A wafer grinder of 1,700 kg stands on four levelling mounts. At each corner a foot plate hangs below the floor plate and takes one mount. This part joins the two plates along one inner edge of the foot plate; a second one does so along the other inner edge.

- Heights from the foot plate's underside: its top at 25.4 mm, the floor plate's underside at 85 mm.
- The edge is 127 mm long. A gusset takes the outer 19.05 mm of it.
- The mount's axis lies 52 mm from both inner edges.
- Load: on an uneven floor two feet may carry everything, 1,700 × 9.81 / 2 = 8,340 N each, shared by two webs.
- The foot's outer sides stay open for a spanner on the mount's nut.
- Clean room, wet floor possible.
- 320 a year.

The web has to carry 4,170 N from a mount that stands 52 mm to one side, so bending decides its thickness.

It is a plain rectangle, 107.95 × 85 mm, laser-cut from 12.7 mm S235 plate, welded in and powder coated with the frame. The length fills the edge from the gusset to the corner. The height runs from the foot plate's underside to the floor plate, so the web covers the whole 25.4 mm edge and gives the weld its full depth.

To the middle of the web the lever is 58.4 mm, which makes 243 N m. Over a section of 107.95 × 12.7² / 6 = 2,900 mm³ that is 84 MPa, with no help from the gussets; S235 yields at 235 MPa. Plate of 6.35 mm would reach about 317 MPa and bend.

Standing on the inner edge, the web leaves the outer sides free for the spanner.

The model, in CadQuery:

```python
"""Foot web, lying flat: x runs along the edge from the gusset, y up from the foot plate's underside, z through the thickness.

SKIRT_Z and FOOT_Z are the heights of the floor plate's and the foot plate's undersides above the floor.
"""

import cadquery as cq

HALF_INCH = 12.7
THREE_QUARTER = 19.05
SKIRT_Z = 160
FOOT_Z = 75
FOOT_PLATE = 127

result = cq.Workplane("XY").box(
    FOOT_PLATE - THREE_QUARTER, SKIRT_Z - FOOT_Z, HALF_INCH, centered=False
)
```
